A robot's cables leave its column through a round plate. Coolant must not creep under that plate and run down among the cables.

Requirements, centred on the opening:
- Below: a machined iron face, 109 mm across, around a 72 mm opening.
- Above: a flat aluminium plate, 108 mm across, with a 63 mm thread in its middle.
- Four M5 screws pass through the joint on a 94 mm circle, at 45° to the main axes.
- The joint must keep out water jets (IP65) and stand coolant and gear oil.
- The plate is taken off when the harness is changed.
- One per robot, 400 a year.

Both faces are flat and machined, so a flat rubber ring seals them without a groove. NBR stands coolant and oil. A 2 mm sheet squeezed by about 15 % closes to 1.7 mm.

The outside follows the plate at 108 mm, so no ledge is left to hold coolant. The 76 mm bore stays 2 mm back from the edge of the opening all round, and squeezed rubber doesn't bulge into the cables' way.

The four holes are 5.5 mm. Between them and the bore runs an unbroken band 6.2 mm wide, which seals even if water gets down a screw. Outside the holes 4.2 mm remain, enough to keep the ring in one piece when the plate is lifted.

The outline is cut by laser from sheet, with no die to make for 400 a year.

CAD program (FreeCAD, mm):

```python
"""Gland gasket."""

import math

import FreeCAD as App
import Part
from FreeCAD import Vector

CLEAR = {3: 3.4, 4: 4.5, 5: 5.5, 6: 6.6, 8: 9, 10: 11, 12: 13.5, 20: 22}
MIDDLE = ((0, 0),)


def polar(r, angle, centre=(0, 0)):
    return centre[0] + r * math.cos(math.radians(angle)), centre[1] + r * math.sin(math.radians(angle))


def ring(pcd, count, start=0, centre=(0, 0)):
    return tuple(polar(pcd / 2, start + 360 * k / count, centre) for k in range(count))


GLAND_PLATE_SCREWS, GLAND_GASKET = ring(94, 4, 45), 2
GLAND_PLATE_OUTSIDE = 108


def plate(d, thickness, *holes):
    """A flat round piece on z = 0; holes are pairs of diameter and spots."""
    piece = Part.makeCylinder(d / 2, thickness)
    for hole_d, spots in holes:
        piece = piece.cut([Part.makeCylinder(hole_d / 2, thickness, Vector(x, y, 0)) for x, y in spots])
    return piece


result = plate(GLAND_PLATE_OUTSIDE, GLAND_GASKET, (76, MIDDLE), (CLEAR[5], GLAND_PLATE_SCREWS))
Part.show(result)
```
